In a robot joint's brake, this disc stands still until overloaded, then slips. Heights are from its upper face.

- Above: a fixed ring with a 67.6 mm bore presses on the disc's edge.
- Below: spring leaves reach in to 68.8 mm diameter. They lie 0.8 mm down when free, and the disc must push them 0.5 mm further.
- Around: a shim with a 71.5 mm bore centres it.
- Four M4 shoulder screws, with 3 mm of thread, stand in it at 30.6 mm radius, at 45° to the axes. Each may pass on a blow of 2.4 kN.
- A sliding plate rests on the disc when released. Its hub reaches 27.4 mm radius. On each axis a boss of that reach, up to 9 mm to either side, dips 2.2 mm below the disc's upper face.
- Slip torque is up to 7 N m. 3,000 a year.

The clamp force depends on how far the rim bends the leaves, so rim thickness is the size that matters. It is 0.8 + 0.5 = 1.3 mm, and is ground.

I turn the disc from tempered 42CrMo4 tube. The blows enter through M4 threads only 3 mm long, which mild steel would hold poorly. The hub is therefore 3 mm thick, with the threads tapped right through, while the thin rim stands out only 2 mm from it. At 71.2 mm outside, the disc has 0.15 mm of play all round in the shim and can turn freely when it slips.

The 52 mm bore leaves a narrow ledge on which the sliding plate's hub lands. The plate's bosses reach further out than that bore, so four round bays are milled on the axes. They clear the bosses and take out weight, while the hub keeps nearly its full width at the threads.

CAD program (CadQuery, mm):

```python
"""Brake disc large. Its upper face lies at z = 2.4."""

import cadquery as cq

guide_r, guide_m = 30.6, 4
disc_r, disc_hub_r, disc_bore_r = 35.6, 33.6, 26
bay_x, bay_r = 14.5, 18
leaf_t, clamp = 0.8, 0.5
DISC_HUB = 3
LEAVES = 2
PRELOAD_Z = 2.4
GUIDES = 4
STOPS = 4
rim_z = LEAVES * leaf_t - clamp
under, top = PRELOAD_Z - DISC_HUB, PRELOAD_Z

brake_disc_profile = [
    (disc_bore_r, under),
    (disc_hub_r - 0.3, under),
    (disc_hub_r, under + 0.3),
    (disc_hub_r, rim_z),
    (disc_r - 0.2, rim_z),
    (disc_r, rim_z + 0.2),
    (disc_r, top),
    (disc_bore_r, top),
]

disc = (
    cq.Workplane("XZ")
    .polyline(brake_disc_profile)
    .close()
    .revolve(360, (0, 0, 0), (0, 1, 0))
)
disc = (
    disc.faces(">Z")
    .workplane(origin=(0, 0, PRELOAD_Z))
    .polarArray(bay_x, 0, 360, STOPS)
    .hole(2 * bay_r, DISC_HUB)
)
disc = (
    disc.faces(">Z")
    .workplane(origin=(0, 0, PRELOAD_Z))
    .polarArray(guide_r, 45, 360, GUIDES)
    .hole(guide_m, DISC_HUB)  # tapped through
)

result = disc
```
